Please design the shaft of a direct-drive rotor motor. Heights are in mm from the underside of the lower bearing, upward.

- 0 to 8 and 23 to 31: ball bearings, 12 mm bore, with a loose spacer sleeve between their inner rings
- 31 to 32: shim ring
- 32 to 39: the motor's bell, 12 mm bore, which must stay fast and run true
- 39 to 40.5: cover sheet with an 18.4 mm hole
- from 40.5: propeller hub with an 18 mm bore, to be centred by the shaft

The inner rings must be clamped endwise from below, and the shaft must come out for a bearing change. The propeller is screwed to the bell and lifts it with up to 220 N; torque does not pass through the shaft. Speed reaches 4,500 r/min, outdoors. Yearly need: 300.

Lift tries to pull the bell off upward, so I put a head on top of it. The 17.95 mm head bears on the bell, and thrust does not depend on the press fit. The head is 4 mm high: it passes the cover sheet and enters the hub by 2.5 mm, which centres the propeller.

Below it, 12.03 mm gives the bell a press fit. The rest is 11.99 mm, which slides through the bearings and lets the shaft come out again.

The lower end stops at 0.3 mm, inside the bearing. An M5 screw with a wide washer therefore clamps the rings, spacer and shim rather than the shaft's end. The thread is 11 mm long.

Every surface is round about one axis, so it is turned from quenched and tempered 42CrMo4, then ground on the bearing and bell seats. Blackening gives light protection against rust.

CAD program (CadQuery, mm):

```python
"""Motor shaft."""

import cadquery as cq

PITCH = {3: 0.5, 4: 0.7, 5: 0.8, 6: 1.0}
MOTOR_BEARING = (12, 28, 8)  # 6001
JOURNAL_D = 11.99
BELL_SEAT_D = 12.03
SHAFT_END_Z = 0.3  # just above the lower bearing's underside, so that the end screw clamps the inner rings
BELL_Z = (27, 32, 39)
SHAFT_HEAD_D = 18
SHAFT_HEAD_H = 4
SHAFT_OUTSIDE = [(SHAFT_END_Z, MOTOR_BEARING[0] - 1), (SHAFT_END_Z + 0.5, JOURNAL_D), (BELL_Z[1], JOURNAL_D), (BELL_Z[1], BELL_SEAT_D), (BELL_Z[2], BELL_SEAT_D),
                 (BELL_Z[2], SHAFT_HEAD_D - 0.05), (BELL_Z[2] + SHAFT_HEAD_H, SHAFT_HEAD_D - 0.05)]
SHAFT_THREAD_L = 11


def tap_depths(d, length):
    """How deep the tap and its drill go for a blind thread of that length."""
    return length, length + 3 * PITCH[d]


def tapped(body, d, length):
    """A tapped hole: the thread at its major diameter, and the drilled end below it."""
    tap, drill = tap_depths(d, length)
    return body.cboreHole(d - PITCH[d], d, tap, drill)


def turned(rows):
    """Revolves rows of (place along the axis, diameter) as a solid body."""
    rows = [(rows[0][0], 0), *rows, (rows[-1][0], 0)]
    return (
        cq.Workplane("XZ")
        .polyline([(d / 2, at) for at, d in rows])
        .close()
        .revolve(360, (0, 0), (0, 1))
    )


shaft = turned(SHAFT_OUTSIDE)
shaft = tapped(shaft.faces("<Z").workplane(origin=(0, 0, SHAFT_END_Z)), 5, SHAFT_THREAD_L)

result = shaft
```
